A wall is needed in a robot's elbow housing to keep the grease of a gear pair away from the dry toothed belts behind it. Two shafts pass through: a nut with a 105 mm ground rim on the main axis, turning at up to 47 rpm, and a 12 mm pinion shaft 85 mm from it at up to 420 rpm; they take lip seals of 105 × 120 × 7 and 12 × 22 × 7 mm. The housing offers a pocket 162 mm across with a lobe that reaches 104.5 mm toward the pinion, a narrow ledge round the gears, two M5 threads at 90 mm radius, 20° to either side of the pinion, and two 5 mm locating pins, one round and one diamond, at 88 mm radius, 13° to either side; gears and belt pulley leave 15 mm between them, there is no pressure, and 1,000 walls are needed a year.

The seals set the thickness: 7 mm for their seats and 3 mm for a shoulder behind them make 10 mm, which fits the 15 mm gap. There is hardly any load, so 6061 plate is enough. Laser cutting gives the outline, and only the seats, the pin holes and the screws' recesses need a mill.

Both seats are bored and the pin holes reamed in one clamping from the belt side, because the seats' 85 mm spacing and their distance from the pins decide whether the lips run evenly. The seals can then be changed without disturbing the gears. The main opening is 112 mm behind a 120 mm seat, and 14 mm of metal stay between the two seats.

The outline is 0.5 mm smaller than the pocket, which cannot centre the wall. Two reamed 5 mm holes beside the pinion do that, on a round pin and a diamond pin. The two M5 screws are sunk 5 mm to stay clear of the pulley. Sealant on the ledge closes the rest.

The model, in CadQuery:

```python
"""Partition."""

import math
import cadquery as cq

REAR_ANGLE = 150
ROLL_PINION, ROLL_WHEEL = (1, 17), (1, 153)  # module, teeth
PARTITION_R = 80.5
PARTITION_T = 10


def polar(r, angle, centre=(0, 0)):
    return centre[0] + r * math.cos(math.radians(angle)), centre[1] + r * math.sin(math.radians(angle))


def bearing_of(point):
    return math.degrees(math.atan2(point[1], point[0]))


def hull(*circles):
    """The outline of a band laid round (x, y, radius) circles, listed anticlockwise."""
    pairs = list(zip(circles, circles[1:] + circles[:1]))
    normals = [bearing_of((b[0] - a[0], b[1] - a[1])) - math.degrees(math.acos((a[2] - b[2]) / math.dist(a[:2], b[:2]))) for a, b in pairs]
    sketch = cq.Workplane("XY").moveTo(*polar(circles[0][2], normals[-1], circles[0]))
    for i, (a, b) in enumerate(pairs):
        before, after = normals[i - 1], normals[i]
        sketch = sketch.threePointArc(*[polar(a[2], before + (after - before) % 360 * f, a) for f in (0.5, 1)])
        if i < len(pairs) - 1:
            sketch = sketch.lineTo(*polar(b[2], after, b))
    return sketch.close()


def apart(a, b):
    return a[0] * (a[1] + b[1]) / 2


O = [(0, 0)]
ROLL_PINION_AT = polar(apart(ROLL_WHEEL, ROLL_PINION), REAR_ANGLE)
PARTITION_SCREWS, PARTITION_DOWELS = ([polar(r, REAR_ANGLE + way * angle) for way in (-1, 1)] for r, angle in ((90, 20), (88, 13)))


def partition_plan():
    return hull((0, 0, PARTITION_R), (*PARTITION_SCREWS[0], 11), (*ROLL_PINION_AT, 19), (*PARTITION_SCREWS[1], 11))


def partition_blank():
    return partition_plan().extrude(PARTITION_T).pushPoints(O).circle(112 / 2).cutThruAll()


partition = (
    partition_blank()
    .pushPoints(O).circle(120 / 2).cutBlind(7)
    .faces("<Z").edges(cq.selectors.NearestToPointSelector((0, 0, 0))).chamfer(1)
    .pushPoints([ROLL_PINION_AT]).circle(22 / 2).cutBlind(7)
    .faces("<Z").edges(cq.selectors.NearestToPointSelector((*ROLL_PINION_AT, 0))).chamfer(0.5)
    .pushPoints([ROLL_PINION_AT]).circle(16 / 2).cutThruAll()
    .pushPoints(PARTITION_SCREWS).circle(9.5 / 2).cutBlind(5)
    .pushPoints(PARTITION_SCREWS).circle(5.5 / 2).cutThruAll()
    .pushPoints(PARTITION_DOWELS).circle(5 / 2).cutThruAll()
    .faces("<Z").edges("%CIRCLE").filter(lambda e: abs(e.radius() - 5 / 2) < 0.01).chamfer(0.3)
)

result = partition
```
